Each tail boom is bolted between two ribs in the wing, and this is the inboard one of the pair: 80 a year. It passes the tail's load to the wing's spar.

From the leading edge, x aft, z up from the chord: the spar is a 60 × 80 mm aluminium box at x 270, z 13. Two fitted 6 mm bolts cross at x 525, z 9.8 and x 650, z 5.1, and they mustn't have play, or the tail will rattle. The wing section is 750 mm long, 12.5 % thick, cambered 13 mm, and the rib stays inside its skins. A loom with a 22 mm grommet passes at x 345, z 12.

The tail pushes up with 380 N at x 2190, and half of that comes to this rib. Its twist must go into the spar without drilling the box.

Half of 380 N, 1.92 m behind the spar, is 365 N m of twist to put into a box that may not be drilled. So the joint is keyed and bonded. A plain 2.5 mm plate would offer 700 mm² of bond at an arm of 35 mm: 15 MPa, too much for glue. A hub 20 mm wide brings that down to 1.9.

The rib is therefore milled from 7075 plate, with the hub, 68 × 88 mm outside, left thick and the rest taken down to a 2.5 mm web.

The web reaches from x 215 to 680. A window between x 372 and 425 leaves 14 mm above and below. There the moment is about 340 N m, carried 61 mm apart: 5.5 kN on 35 mm², or 160 MPa. The weakest section is at the front bolt, where the rib is only 57 mm high: 316 N m over 1,330 mm³ gives 237 MPa against 500.

The bolt holes are reamed to 6.02 mm, so the ground bolts have no play to speak of. Further holes are 22 mm for the loom's grommet and 26 mm for lightness.

CAD program (CadQuery, mm):

```python
"""Inner boom rib."""

import math
import cadquery as cq

GLUE = 0.08
LOOM_HOLE = 22
ROOT_CHORD, KINK_CHORD, THICKNESS, CAMBER = 750, 510, 0.125, 13
PANEL_LENGTH = 1864
HINGE_SHARE = 0.75  # this line of the wing is straight
SWEEP = HINGE_SHARE * (ROOT_CHORD - KINK_CHORD) / PANEL_LENGTH
SPAR_X = 270
LOOM_X = 345
LOOM_Z = 12
CENTRE_BOX = (60, 80)
CENTRE_BOX_WALL = 1.8
CENTRE_BOX_Z = 13
BOOM_BOLT_XS = (525, 650)
BOOM_BOLT_HOLE = 6.02
BOOM_RIB, BOOM_RIB_SPAN, BOOM_HUB = 2.5, (215, 680), (68, 88, 20)


def steps(a, b, count):
    return [a + (b - a) * k / count for k in range(count + 1)]


def normals(points):
    """Unit normals to the left of a line of points."""
    out = []
    for k, p in enumerate(points):
        a, b = points[max(k - 1, 0)], points[min(k + 1, len(points) - 1)]
        before, after = math.dist(a, p) or 1, math.dist(p, b) or 1
        du, dv = (p[0] - a[0]) / before + (b[0] - p[0]) / after, (p[1] - a[1]) / before + (b[1] - p[1]) / after
        out.append((-dv / math.hypot(du, dv), du / math.hypot(du, dv)))
    return out


def naca(f):
    """Half thickness of the four-digit section at the share f of its chord, for a thickness of 1."""
    return 5 * (0.2969 * math.sqrt(f) - 0.126 * f - 0.3516 * f ** 2 + 0.2843 * f ** 3 - 0.1036 * f ** 4)


def camber(f):
    return CAMBER * (1 - ((f - 0.4) / (0.4 if f < 0.4 else 0.6)) ** 2)


def wing_height(x, side):
    """z of the inside of the upper (1) or lower (-1) skin."""
    f = x / ROOT_CHORD
    return camber(f) + side * THICKNESS * ROOT_CHORD * naca(f)


def thickened(line, out, sweep=0.0):
    """A half section moved out by that much; its nose stays on the chord."""
    moved = [(p[0] + n[0] * out * math.hypot(1, sweep * n[0]), p[1] + n[1] * out) for p, n in zip(line, normals(line))]
    return [(line[0][0] - out * math.hypot(1, sweep), 0), *moved[1:-1], (line[-1][0], line[-1][1] + out / normals(line)[-1][1])]


def foil(side, out, end):
    """One side of the wing's section from the leading edge to end, as (x, z)."""
    xs = [end * (t * t * (2 - t) / 2 + t * t / 2) for t in steps(0, 1, 24)]
    line = thickened([(x, side * wing_height(x, side)) for x in xs], out, SWEEP)
    return [(x, side * z) for x, z in line]


def lightening(x0, x1, margins=(14, 14)):
    """A rib's window, with those margins below and above."""
    corners = [(x, wing_height(x, side) - margins[side > 0] * side) for x, side in ((x0, -1), (x1, -1), (x1, 1), (x0, 1))]
    return (
        cq.Workplane("XZ", origin=(0, BOOM_RIB, 0))
        .polyline(corners)
        .close()
        .extrude(2 * BOOM_RIB)
        .edges("|Y")
        .fillet(5)
    )


def spar_block(width, height, radius, length):
    """A block with rounded corners, centred on the spar box."""
    return (
        cq.Workplane("XY")
        .box(width, length, height)
        .edges("|Y")
        .fillet(radius)
        .translate((SPAR_X, 0, CENTRE_BOX_Z))
    )


x0, x1 = BOOM_RIB_SPAN
upper, lower = (foil(side, -GLUE, x1) for side in (1, -1))
parameters = [float(i) for i in range(len(upper))]

rib = (
    cq.Workplane("XZ", origin=(0, BOOM_RIB / 2, 0))
    .spline(upper[::-1], parameters=parameters)
    .spline(lower, parameters=parameters)
    .close()
    .extrude(BOOM_RIB)
    .cut(cq.Workplane("XY").box(x0 + 10, 20, 200, centered=(False, True, True)).translate((-10, 0, 0)))
    .cut(lightening(372, 425))
)

rib = (
    rib.pushPoints([(LOOM_X, LOOM_Z)])
    .circle(LOOM_HOLE / 2)
    .cutThruAll()
    .pushPoints([(455, camber(455 / ROOT_CHORD))])
    .circle(26 / 2)
    .cutThruAll()
    .pushPoints([(x, camber(x / ROOT_CHORD)) for x in BOOM_BOLT_XS])
    .circle(BOOM_BOLT_HOLE / 2)
    .cutThruAll()
)

# It is threaded on the box, whose corners key it.
result = rib.union(spar_block(*BOOM_HUB[:2], 7.5, BOOM_HUB[2])).cut(
    spar_block(CENTRE_BOX[0] + 2 * GLUE, CENTRE_BOX[1] + 2 * GLUE, 2 * CENTRE_BOX_WALL, BOOM_HUB[2] + 2)
)
```
